On the end of a spreader motor's shaft, this gear drives the slow stirrer that keeps granules flowing in a farm drone. It sits on a ground stainless seat, 5.024 mm across and 7.5 mm long, the last 0.5 mm of it a tapered lead-in, above a shoulder, and meshes over that same length with a steel wheel of 43 teeth, module 0.8, 20°, profile shift -0.35, whose axis is 22 mm away. The motor turns at up to 1,300 rpm and gives 1.6 N m at peak, all of which reaches the teeth if the stirrer jams; the gears run in grease in a closed chamber, and production is 2,000 drones a year with one gear each.

A centre distance of 22 mm with 43 teeth at module 0.8 leaves 12 teeth. Cut plainly, so few would be undercut at the root. A profile shift of +0.35 prevents that and matches the wheel's -0.35, so the distance stays at 22 mm.

A jam puts 1.6 / 0.0048 = 333 N on a tooth. Over the full 7.5 mm that is about 333 / (7.5 x 0.8 x 0.25) = 220 MPa at the root, too much for plastic. I hob the gear in 16MnCr5 and case-harden it, which also resists wear on the small pinion, whose teeth meet 3.6 times as often as the wheel's.

There is no room for a key: the root circle is 8.2 mm across, which leaves 1.6 mm round the bore. The bore is ground to 5 mm and pressed on the seat with 0.024 mm of interference. At a friction of 0.12 this holds about 10 N m, six times the motor's peak.

The part in CadQuery (millimetres):

```python
"""Motor pinion; z runs up the shaft, whose shoulder is at z = 110.5."""

from math import acos, cos, degrees, pi, radians, sin, tan
import cadquery as cq

SHIFT = 0.35
BACKLASH = 0.1
STAGE_1 = (0.8, 12, 43)
STAGE_1_Z = (110.5, 118)


def polar(r, angle):
    return r * cos(radians(angle)), r * sin(radians(angle))


def tooth_points(module, teeth, shift, backlash):
    """One involute tooth about the x axis: its flanks as (radius, half angle), root to tip."""
    pitch, pressure = module * teeth / 2, radians(20)
    base, root, tip = pitch * cos(pressure), pitch - module * (1.25 - shift), pitch + module * (1 + shift)
    half = (module * (pi / 2 + 2 * shift * tan(pressure)) - backlash) / (2 * pitch) + tan(pressure) - pressure
    radii = [root + (tip - root) * k / 5 for k in range(6)]
    return [(r, degrees(half - tan(acos(min(base / r, 1))) + acos(min(base / r, 1)))) for r in radii]


def gear(module, teeth, shift=0, backlash=BACKLASH, z=0):
    """A spur gear's outline at the height z, the first tooth on the x axis."""
    flank = tooth_points(module, teeth, shift, backlash)
    (root, foot), (tip, land) = flank[0], flank[-1]
    step = 360 / teeth
    outline = cq.Workplane("XY", origin=(0, 0, z)).moveTo(*polar(root, -foot))
    for k in range(teeth):
        here = k * step
        outline = (
            outline
            .spline([polar(r, here - a) for r, a in flank[1:]], includeCurrent=True)
            .threePointArc(polar(tip, here), polar(tip, here + land))
            .spline([polar(r, here + a) for r, a in flank[-2::-1]], includeCurrent=True)
            .threePointArc(polar(root, here + step / 2), polar(root, here + step - foot))
        )
    return outline.wire()


PINION_BORE = 5


def spur(module, teeth, shift, bore, z0, z1):
    return (
        gear(module, teeth, shift, z=z0)
        .moveTo(0, 0)
        .circle(bore / 2)
        .extrude(z1 - z0)
    )


result = spur(*STAGE_1[:2], SHIFT, PINION_BORE, *STAGE_1_Z)
```
